This part joins a router's vertical slide to the carriage on its gantry beam, and holds the slide's two limit switches. Yearly need: 2,000.

Datum: the middle of the carriage's front face; x right, z up, y forward.
- Carriage: M5 threads at x ±41, z ±41. Six axle screws end flush at x 0 and ±50, z ±51, and may stand slightly proud.
- Guide block: 70 wide, with M5 threads in its back at x ±14, z −5 and 35.
- The slide's end plates, 84 wide, sweep past with their backs at y 6.
- Switches: outer sides at x 64. First holes at y 8.9, z −10.7 and 63.7; second holes at y 31.1, z −0.4 and 53.4. Each must swing slightly about its first hole for setting.
- The slide's screw pushes 190 N vertically at y 35, and 400 N at stall. The tool may be pushed with 50 N in any level direction at z −248.

Only 6 mm is free between the carriage and the passing slide, so the plate is 5 mm thick and no screw head may stand out of it. The four carriage screws are countersunk from the front, the four block screws from the back.

At stall, 400 N acts 35 mm out. Over carriage screws 82 mm apart, that pulls 171 N on a pair, and the push on the tool 151 N, both light for M5.

The switches need a wall square to the plate. An extruded angle in 6063-T6 gives plate and 4 mm flange in one section. At 2,000 slices a year the die is worth having. The section is 132 mm wide, its flange stands 32 mm forward of the plate, and each slice is 136 mm high to hold the upper switch.

First switch holes are tapped M3. The second are 4.5 mm, so an M3 screw leaves room to swing the switch before locking it. Six 5.5 mm holes clear the axle tips.

The model, in FreeCAD:

```python
"""Z base. x and z count as in the brief; y = 0 is the slide's screw, 35 in front of the carriage's face, and y runs back."""

import math

import FreeCAD as App
import Part
from FreeCAD import Vector

SLOT_MOUTH = 8.8
RAIL_H = 80
CLEAR = {3: 3.4, 4: 4.5, 5: 5.5}
SINK_D = 11.2  # ISO 10642 M5
PLATE_T = 6
PLATE_GAP = 4
PLATE_GRID = 41
WHEEL_D = 25
WHEEL_CROWN = 6
PRELOAD = 0.05  # by which the eccentrics press each wheel into its slot
AXLE_PITCH, AXLE_V = 50, RAIL_H / 2 + (WHEEL_D + WHEEL_CROWN - SLOT_MOUTH) / 2 - PRELOAD
AXLES = [(w * AXLE_PITCH, v * AXLE_V) for v in (-1, 1) for w in (-1, 0, 1)]
SWITCH_PIVOT = (-11.1, 5.15)
LEVER_PRESSED = 9.5
SWITCH_SET_HOLE = 4.5  # each switch swings about its first screw, and is locked by the second to trip 2 ahead of the hard stop
Z_TRAVEL = 116
Y_AT = 395
X_SCREW_Z = 303
Z_BASE_Y, Z_BASE_T, Z_BASE_HALF, Z_BASE_H, Z_FLANGE_T, Z_FLANGE_L = Y_AT - PLATE_GAP - PLATE_T, 5, 64, 136, 4, 32
Z_FACE_L = 220
Z_FOOT_Z = 217
Z_SCREW_Y = 350
Z_BLOCK_BACK = Z_BASE_Y - Z_BASE_T - Z_SCREW_Y
Z_BLOCK_H = 66
Z_BLOCK_UP = 15
Z_BLOCK_SCREWS = (28, 40)
Z_BRIDGE_Z = Z_FOOT_Z + Z_BLOCK_H + Z_TRAVEL
Z_RANGE = (X_SCREW_Z + Z_BLOCK_UP + Z_BLOCK_H / 2 - Z_BRIDGE_Z, X_SCREW_Z + Z_BLOCK_UP - Z_BLOCK_H / 2 - Z_FOOT_Z)
TAB_INSETS = (3, 18)
Z_SWITCH_Y = 365
X, Y, Z = Vector(1, 0, 0), Vector(0, 1, 0), Vector(0, 0, 1)


def outline(*points):
    """A closed outline as a face; the third number rounds that corner."""
    corners = []
    for i, (x, y, r) in enumerate(points):
        p = Vector(x, y, 0)
        u = (Vector(*points[i - 1][:2], 0) - p).normalize()
        v = (Vector(*points[(i + 1) % len(points)][:2], 0) - p).normalize()
        half = u.getAngle(v) / 2
        t = r / math.tan(half)
        middle = p + (u + v).normalize() * (r / math.sin(half) - r)
        corners.append((p + u * t, middle, p + v * t))
    edges = []
    for i, corner in enumerate(corners):
        edges.append(Part.Arc(*corner).toShape())
        edges.append(Part.LineSegment(corner[2], corners[(i + 1) % len(corners)][0]).toShape())
    return Part.Face(Part.Wire(edges))


def counter_sink_hole(origin, way):
    """A countersunk M5 hole through the base, from its wide end."""
    r, sink_r = CLEAR[5] / 2, SINK_D / 2
    hole = Part.makeCylinder(r, Z_BASE_T, origin, way)
    return hole.fuse(Part.makeCone(sink_r, r, sink_r - r, origin, way))


Z_SWITCH_Z = (Z_FOOT_Z + TAB_INSETS[0] + Z_RANGE[1] + LEVER_PRESSED, Z_FOOT_Z + Z_FACE_L - TAB_INSETS[1] + Z_RANGE[0] - LEVER_PRESSED)
Z_SWITCH_PIVOTS, Z_SWITCH_SETS = ([(Z_SWITCH_Y - Z_SCREW_Y - end * SWITCH_PIVOT[0], z + up * end * SWITCH_PIVOT[1] - X_SCREW_Z) for z, up in zip(Z_SWITCH_Z, (-1, 1))] for end in (1, -1))
Z_BASE_BOLTS = [(x * PLATE_GRID, z * PLATE_GRID) for x in (-1, 1) for z in (-1, 1)]
Z_BLOCK_BOLTS = [(x * Z_BLOCK_SCREWS[0] / 2, z * Z_BLOCK_SCREWS[1] / 2) for x in (-1, 1) for z in (-1, 1)]


def z_base_section():
    front, back, side = Z_BLOCK_BACK, Z_BLOCK_BACK + Z_BASE_T, Z_BASE_HALF + Z_FLANGE_T
    return outline((-Z_BASE_HALF, front, 0.5), (Z_BASE_HALF, front, 1), (Z_BASE_HALF, front - Z_FLANGE_L, 0.5), (side, front - Z_FLANGE_L, 0.5), (side, back, 0.5), (-Z_BASE_HALF, back, 0.5))


base = z_base_section().translated(Z * (-Z_BASE_H / 2)).extrude(Z * Z_BASE_H)

holes = [counter_sink_hole(Vector(x, Z_BLOCK_BACK, z), Y) for x, z in Z_BASE_BOLTS]
holes += [counter_sink_hole(Vector(x, Z_BLOCK_BACK + Z_BASE_T, Z_BLOCK_UP + z), -Y) for x, z in Z_BLOCK_BOLTS]
holes += [Part.makeCylinder(CLEAR[5] / 2, Z_BASE_T, Vector(x, Z_BLOCK_BACK, z), Y) for x, z in AXLES]  # clear of the axles' tips
for places, d in ((Z_SWITCH_PIVOTS, 3), (Z_SWITCH_SETS, SWITCH_SET_HOLE)):
    holes += [Part.makeCylinder(d / 2, Z_FLANGE_T, Vector(Z_BASE_HALF, y, z), X) for y, z in places]

result = base.cut(holes)
Part.show(result)
```
